A relay hangs on a 35 mm rail by fixed hooks at the top, and this sliding piece must catch the lower lip. It should snap on by itself when the relay is pressed home, and release with a screwdriver from the front. Let y run down from the middle of the foot's 35.5 mm rail recess, whose upper end rests on the rail, and z forwards from the panel face of the relay's foot.

The lip's edge lies at y = 17.25, between z = 3 and 4. The foot's two flanges are 15 mm apart inside and 17 mm outside, with lower edges at z = 1.25. A 1.5 mm cross pin at z = 3.8 runs in their slots, from y = 20 at rest to 22.5.

A spring of 4 mm diameter and 8.5 mm fitted length presses from the foot's wall at y = 39, with 5.5 N at rest and 10 N at full travel. That wall has a slot 2.5 mm wide and 1.5 mm high at z = 4.15. The heatsink lies in front of z = 4.8, save for a groove 17.6 mm wide along its middle, where the foot's plate leaves room up to z = 6.8. Neighbouring relays limit the width to 22.5 mm. The works makes 200,000 a year and can't harden steel.

Because the coil spring does the flexing, this piece can be stiff and unhardened: 1 mm S355 from a progressive die, nickel plated.

Two cheeks stand up between the flanges and hold the pin. Their noses have flat tops at z = 2.8, just behind the lip, and reach about 1.1 mm past its edge, so a pull on the relay doesn't cam them back. The lip's edge bears in the throat above. Below the noses, a 55° lead-in lets the lip push the latch aside. Flat lands run 0.15 mm under the flanges, which back them against that push. The slide must be greased, since it can jam when dry.

Behind the head the strip steps up to a plate at z = 3.65 to 4.65, which clears the heatsink by 0.15 mm. A 2 mm rod carries the spring from its seat at y = 30.5 and passes the wall's slot. Shoulders at y = 36.5 stop the travel after 2.5 mm, when the noses clear the lip by almost 1 mm. A tab at one side has a 3.2 × 2.4 mm slot for the screwdriver.

CAD program (FreeCAD, mm):

```python
"""Latch."""

import math

import FreeCAD as App
import Part
from FreeCAD import Vector

SINK_Z = 4.8
STEEL_T = 1
STEEL_R = 0.8
RELIEF = 1.2
PLAY = 0.1
RISER_W = 17
TAIL_RISER_Y = 39.5
BEND_R = STEEL_R + STEEL_T
FLANGE_X = (RISER_W - STEEL_T) / 2
LATCH_W, NECK_W, NECK_L, JOG_Y, JOG_ANGLE, LATCH_Z = 22, 17, 3.2, 28.4, 70, 0.1
PRONG_W, PRONG_Y, PRONG_Z, NOSE_ANGLE = 1.8, 18.2, 2.4, 55
NOSE_Z, THROAT_Y, RAMP_Y, CHEEK_END, CHEEK_TOP = 2.8, 16.9, 17.6, 22.3, 6
PIN_D = 1.5
PIN_Y = 20
PIN_Z = 3.8
STROKE = 2.5
SEAT_Y = 30.5
ROD_W = 2
SLIDE_END, SLIDE_GAP = 37.8, 0.15
PULL_W, PULL_END, PULL_SLOT = 6.2, 47, (3.2, 2.4)
SPRING_D = 4
HEAD_Z = LATCH_Z + STEEL_T / 2
SLIDE_Z = SINK_Z - SLIDE_GAP - STEEL_T / 2
CHEEK_ROOT, CHEEK_Z = FLANGE_X - STEEL_T / 2, LATCH_Z + BEND_R  # axis of the cheek's bend
JOG_RUN = (SLIDE_Z - HEAD_Z) / math.tan(math.radians(JOG_ANGLE))
NOSE_SLOPE = math.tan(math.radians(NOSE_ANGLE))
NOSE_Y, ABUT_Y = RAMP_Y - (NOSE_Z - LATCH_Z) / NOSE_SLOPE, TAIL_RISER_Y - STEEL_T / 2
ARM_X, ROD_END, SPRING_ROOM = LATCH_W / 2 - PULL_W, TAIL_RISER_Y + STEEL_T, SPRING_D + 6 * PLAY
LATCH_PATH = [(PRONG_Y - (PRONG_Z - HEAD_Z) / NOSE_SLOPE, PRONG_Z), (PRONG_Y, HEAD_Z),
              (JOG_Y - JOG_RUN / 2, HEAD_Z), (JOG_Y + JOG_RUN / 2, SLIDE_Z), (PULL_END, SLIDE_Z)]
PULL_AT = (ARM_X + PULL_W / 2, PULL_END - PULL_W / 2)
YZ = App.Rotation(Vector(0, 1, 0), Vector(0, 0, 1), Vector(1, 0, 0))  # x to y, y to z, z to x


def strip(path, width, t=STEEL_T, r=STEEL_R):
    """Sheet bent along a middle line of (y, z) corners."""
    points = [Vector(y, z, 0) for y, z in path]
    normals = []
    for start, end in zip(points, points[1:]):
        along = (end - start).normalize()
        normals.append(Vector(-along.y, along.x, 0))
    left, right = [], []
    for point, before, after in zip(points, normals[:1] + normals, normals + normals[-1:]):
        shift = (before + after) * (t / 2 / (1 + before.dot(after)))
        turn = before.cross(after).z
        if turn > 0:
            left_r, right_r = r, r + t
        elif turn < 0:
            left_r, right_r = r + t, r
        else:
            left_r, right_r = 0, 0
        a, b = point + shift, point - shift
        left.append((a.x, a.y, left_r))
        right.append((b.x, b.y, right_r))
    sheet = outline(right + left[::-1]).extrude(Vector(0, 0, width))
    sheet.Placement = App.Placement(Vector(-width / 2, 0, 0), YZ)
    return sheet


def outline(corners):
    """A face from (x, y) or (x, y, radius) corners."""
    points = [Vector(corner[0], corner[1], 0) for corner in corners]
    turns = []
    for i, corner in enumerate(corners):
        point = points[i]
        radius = corner[2] if len(corner) == 3 else 0
        if not radius:
            turns.append((point,))
            continue
        back = (points[i - 1] - point).normalize()
        ahead = (points[(i + 1) % len(points)] - point).normalize()
        half = back.getAngle(ahead) / 2
        reach = radius / math.tan(half)
        middle = (back + ahead).normalize() * (radius / math.sin(half) - radius)
        turns.append((point + back * reach, point + middle, point + ahead * reach))
    edges = []
    for last, turn in zip(turns[-1:] + turns[:-1], turns):
        edges.append(Part.makeLine(last[-1], turn[0]))
        if len(turn) == 3:
            edges.append(Part.Arc(*turn).toShape())
    return Part.Face(Part.Wire(edges))


def other_side(corners):
    return [(-x, *rest) for x, *rest in reversed(corners)]


PRONG_X = LATCH_W / 2 - PRONG_W
LAND_X = PRONG_X - STEEL_T  # the flat land beside the cheek runs under the foot's flange
LATCH_FORK = [(CHEEK_ROOT, CHEEK_END + RELIEF, 0.5)]
LATCH_SLIT = [(LAND_X, PRONG_Y + RELIEF), (PRONG_X, PRONG_Y + RELIEF, 0.4)]
LATCH_NECK = [(LATCH_W / 2, JOG_Y - NECK_L / 2, 0.5), (NECK_W / 2, JOG_Y - NECK_L / 2),
              (NECK_W / 2, JOG_Y + NECK_L / 2), (LATCH_W / 2, JOG_Y + NECK_L / 2, 0.5)]
LATCH_PULL = [(LATCH_W / 2, PULL_END, 1.5), (ARM_X, PULL_END, 1.5)]
LATCH_ROD = [(ARM_X, ABUT_Y - STROKE), (SPRING_ROOM / 2, ABUT_Y - STROKE, 0.5), (SPRING_ROOM / 2, SEAT_Y),
             (ROD_W / 2, SEAT_Y), (ROD_W / 2, ROD_END, 0.5)]
LATCH_REAR = LATCH_PULL + LATCH_ROD + other_side(LATCH_ROD) + [(-ARM_X, SLIDE_END, 0.5), (-LATCH_W / 2, SLIDE_END, 0.5)]
CHEEK_EDGE = [(CHEEK_END, CHEEK_Z), (CHEEK_END, CHEEK_TOP, 1), (THROAT_Y, CHEEK_TOP, 1),
              (THROAT_Y, NOSE_Z, 0.3), (NOSE_Y, NOSE_Z, 0.1), (RAMP_Y - BEND_R / NOSE_SLOPE, CHEEK_Z)]
LEAD_IN = [(turn, RAMP_Y - BEND_R * (1 - math.cos(math.radians(turn))) / NOSE_SLOPE) for turn in range(0, 91, 15)]


def latch_cheeks():
    sections = []
    for turn, y in LEAD_IN:
        out = Vector(-math.sin(math.radians(turn)), 0, -math.cos(math.radians(turn)))
        inner = Vector(CHEEK_ROOT, 0, CHEEK_Z) + out * STEEL_R
        outer = Vector(CHEEK_ROOT, 0, CHEEK_Z) + out * BEND_R
        start, end = Vector(0, y, 0), Vector(0, CHEEK_END, 0)
        sections.append(Part.makePolygon([inner + start, outer + start, outer + end, inner + end, inner + start]))
    bend = Part.makeLoft(sections, True, False)

    side = outline(CHEEK_EDGE).extrude(Vector(0, 0, STEEL_T))
    side = side.cut(Part.makeCylinder(PIN_D / 2, STEEL_T, Vector(PIN_Y, PIN_Z, 0)))
    side.Placement = App.Placement(Vector(CHEEK_ROOT - BEND_R, 0, 0), YZ)

    land = Part.makeBox(LAND_X - CHEEK_ROOT, CHEEK_END - RAMP_Y, STEEL_T, Vector(CHEEK_ROOT, RAMP_Y, LATCH_Z))
    cheek = bend.multiFuse([side, land])
    return cheek.fuse(cheek.mirror(Vector(0, 0, 0), Vector(1, 0, 0)))


head = [*LATCH_FORK, (CHEEK_ROOT, PRONG_Y + RELIEF), *LATCH_SLIT, (PRONG_X, NOSE_Y), (LATCH_W / 2, NOSE_Y), *LATCH_NECK]
blank = outline(head + LATCH_REAR + other_side(head)).extrude(Vector(0, 0, SINK_Z))
slot = outline([(PULL_AT[0] + i * PULL_SLOT[0] / 2, PULL_AT[1] + j * PULL_SLOT[1] / 2, 0.5)
                for i, j in ((-1, -1), (1, -1), (1, 1), (-1, 1))]).extrude(Vector(0, 0, SINK_Z))
latch = strip(LATCH_PATH, LATCH_W).common(blank.cut(slot))
latch = latch.fuse(latch_cheeks()).removeSplitter()

result = latch
Part.show(result)
```
